This part joins a small electric motor to the front of a model aircraft's boom. Take the centre of its front face as datum.

- Boom: 9.525 mm square tube. It ends 8 mm behind the datum and has an upright M2 screw 20 mm behind it. The next fitting on the boom starts 30.4 mm behind.
- Motor: bolted to a 3 mm metal plate that lies on the front face. The plate has four M3 threads on a 34 mm circle, at 45 degrees to the upright. The screws come from behind.
- Behind the plate stand four screw heads, 5.7 mm across and 1.65 mm high, at 8 mm radius (45 and 225 degrees) and 9.5 mm (135 and 315). The shaft's end stands out 1.5 mm in the middle, and the collar that turns with it, 6.5 mm across, 0.6 mm.
- The motor must point 2 degrees down and 2 degrees right.

Thrust is about 6 N, peak torque 0.13 N·m, and motor with propeller weighs 72 g at up to 3 g. Fifty a year.

A tilted face on a square socket, with pockets between, would take several set-ups to mill. Sintered PA12 gives it in one piece without tooling, built standing on the socket.

The front is a 31 mm square plate, 5 mm thick, turned 2 degrees down and 2 degrees right, so no shims are needed. Four 3.3 mm holes take the mounting screws. Pockets 6.4 mm wide and 2 mm deep clear the motor's screw heads and leave 3 mm of plate. An 8.5 mm hole clears the shaft and its collar and opens into the boom.

The socket is 12.6 mm square outside with a 9.8 mm bore. It ends 30 mm behind the face, just short of the next fitting, and so grips 22 mm of boom. One M2 screw crosses it, with a six-sided trap that holds the nut. Upright and level gussets, 1.6 mm thick, run from the plate to the socket and help to carry the motor's weight past the corner. The torque goes through the socket's closed section.

The part in CadQuery (millimetres):

```python
"""Motor mount."""

import math
import cadquery as cq

BOOM_FRONT = 80
SLEEVE, SLEEVE_BORE, SLEEVE_R, LEAD_IN = 12.6, 9.8, 1.2, 0.4
BOLT_HOLE = 2.2
TRAP_FLATS = 4.1
TRAP_D = 7.2
TRAP_H = 2
FIREWALL_STATION, DOWN_THRUST, RIGHT_THRUST = 72, 2, 2
FIREWALL, FIREWALL_T, FIREWALL_R, MOUNT_END, MOUNT_BOLT = 31, 5, 3.5, 102, 92
CROSS_PCD = 34
CROSS_BORE = 8.5
M3_HOLE = 3.3
MOTOR_HOLES = ((8, 45), (9.5, 135), (8, 225), (9.5, 315))  # radius, angle


def sin(degrees):
    return math.sin(math.radians(degrees))


def cos(degrees):
    return math.cos(math.radians(degrees))


THRUST = cq.Location((0, 0, 0), (0, 0, 1), -RIGHT_THRUST) * cq.Location((0, 0, 0), (1, 0, 0), -90 - DOWN_THRUST)


def sleeve(y0, y1, bolts=()):
    """A square sleeve along y, with a boss for a nut under each bolt."""
    part = (
        cq.Workplane("XZ", origin=(0, y1, 0))
        .rect(SLEEVE, SLEEVE)
        .extrude(y1 - y0)
        .edges("|Y")
        .fillet(SLEEVE_R)
    )
    for y in bolts:
        part = part.union(cq.Workplane("XY", origin=(0, y, -SLEEVE / 2)).circle(TRAP_D / 2).extrude(-TRAP_H))
    return part


def boom_way(y0, y1, bolts=(), mouths=(1, -1)):
    """What a sleeve gives up: the bore with its lead-ins, the bolt holes and the nuts' traps."""
    part = cq.Workplane("XZ", origin=(0, y1, 0)).rect(SLEEVE_BORE, SLEEVE_BORE).extrude(y1 - y0)
    for way in mouths:
        mouth = cq.Workplane("XZ", origin=(0, y1, 0)) if way > 0 else cq.Workplane("ZX", origin=(0, y0, 0))
        part = part.union(
            mouth.rect(SLEEVE_BORE + 2 * LEAD_IN, SLEEVE_BORE + 2 * LEAD_IN).extrude(LEAD_IN, taper=45)
        )
    for y in bolts:
        part = part.union(cq.Workplane("XY", origin=(0, y, 0)).circle(BOLT_HOLE / 2).extrude(SLEEVE / 2, both=True))
        part = part.union(
            cq.Workplane("XY", origin=(0, y, -SLEEVE / 2))
            .polygon(6, TRAP_FLATS / cos(30))
            .extrude(-TRAP_H)
        )
    return part


end, floor, bolt = (FIREWALL_STATION - station for station in (MOUNT_END, BOOM_FRONT, MOUNT_BOLT))
face = cq.Workplane(cq.Plane(THRUST))

part = (
    cq.Workplane(cq.Plane(THRUST))
    .placeSketch(cq.Sketch().rect(FIREWALL, FIREWALL).vertices().fillet(FIREWALL_R))
    .extrude(-FIREWALL_T)
    .union(sleeve(end, -FIREWALL_T / 2, [bolt]))
)
for plane in ("XY", "ZY"):  # gussets
    part = part.union(
        cq.Workplane(plane)
        .polyline([
            (-FIREWALL / 2 + 2, -FIREWALL_T / 2),
            (-SLEEVE / 2, bolt + TRAP_D / 2 + 1),
            (SLEEVE / 2, bolt + TRAP_D / 2 + 1),
            (FIREWALL / 2 - 2, -FIREWALL_T / 2),
        ])
        .close()
        .extrude(0.8, both=True)
    )

result = (
    part.cut(boom_way(end, floor, [bolt], mouths=(-1,)))
    # room for the shaft's collar, open to the boom
    .copyWorkplane(face)
    .circle(CROSS_BORE / 2)
    .cutBlind(floor - 1)
    # room for the heads of the motor's screws
    .copyWorkplane(face)
    .pushPoints([(r * cos(a), r * sin(a)) for r, a in MOTOR_HOLES])
    .circle(3.2)
    .cutBlind(-2)
    .copyWorkplane(face)
    .polarArray(CROSS_PCD / 2, 45, 360, 4)
    .circle(M3_HOLE / 2)
    .cutBlind(-FIREWALL_T)
)
```
